Each side of a robot's wrist pivot has a tapered roller bearing in an open bore. A cover must close the bore and hold the bearing's outer ring in place.

- Bore: 62 mm, in a round boss with a flat face 82 mm across.
- The outer ring lies 4.5 mm below that face, with a 0.5 mm shim (50 × 62) on top to set the preload.
- The 35 mm shaft turns and ends 4 mm below the face.
- The boss has six M4 threads on a 72 mm circle, 10 mm deep.
- Thrust on the cover reaches about 1.5 kN when the robot swings, the rollers' taper included, besides the preload.
- Dust and splashes outside, grease inside.

Needed: 600 a year.

Six M4 screws share 1.5 kN, 250 N each, so strength is not the issue. The cap has to press squarely on the shim and keep dirt out. It is round all over, so I turn it from 6061-T6 bar and then drill the screw holes.

A spigot 4 mm high fills the depth down to the shim. It is 0.04 mm under the bore, so it centres the cap and still goes in by hand. Inside, it is relieved to 55 mm: only the ring over the bearing's outer race touches, and the turning inner race and shaft end run free.

The disc is 82 mm across, to match the boss, and 8 mm thick. It has no hole in the middle, so nothing there needs a seal. The six 4.5 mm holes leave 2.75 mm to the edge.

The part in OpenSCAD (millimetres):

```openscad
// Bearing cap.

$fn = 180;

LEAD_IN = 0.6;
SLIP = 0.04;
CLEAR = 4.5;  // M4, ISO 273

PIVOT_BEARING = [35, 62, 18];  // ISO 355, 32007
CAP_D = 82;
CAP_T = 8;
CAP_SPIGOT = 4;
CAP_POCKET = 52;
CAP_BOLTS = 6;
CAP_BOLT_CIRCLE = 72;

CAP_PILOT = (PIVOT_BEARING[1] - SLIP) / 2;
CAP_PROFILE = [
    [0, 0],
    [CAP_POCKET / 2 + 1.5, 0],
    [CAP_POCKET / 2 + 1.5, -CAP_SPIGOT],
    [CAP_PILOT - LEAD_IN, -CAP_SPIGOT],
    [CAP_PILOT, -CAP_SPIGOT + LEAD_IN],
    [CAP_PILOT, 0],
    [CAP_D / 2, 0],
    [CAP_D / 2, CAP_T - LEAD_IN],
    [CAP_D / 2 - LEAD_IN, CAP_T],
    [0, CAP_T]
];

eps = 1;

// Even places on a bolt circle.
module ring(count, circle, start = 0) {
    for (k = [0 : count - 1])
        rotate([0, 0, start + 360 * k / count])
            translate([circle / 2, 0, 0])
                children();
}

module cap() {
    difference() {
        rotate_extrude()
            polygon(CAP_PROFILE);
        ring(CAP_BOLTS, CAP_BOLT_CIRCLE, 30)
            translate([0, 0, -eps])
                cylinder(d = CLEAR, h = CAP_T + 2 * eps);
    }
}

cap();
```
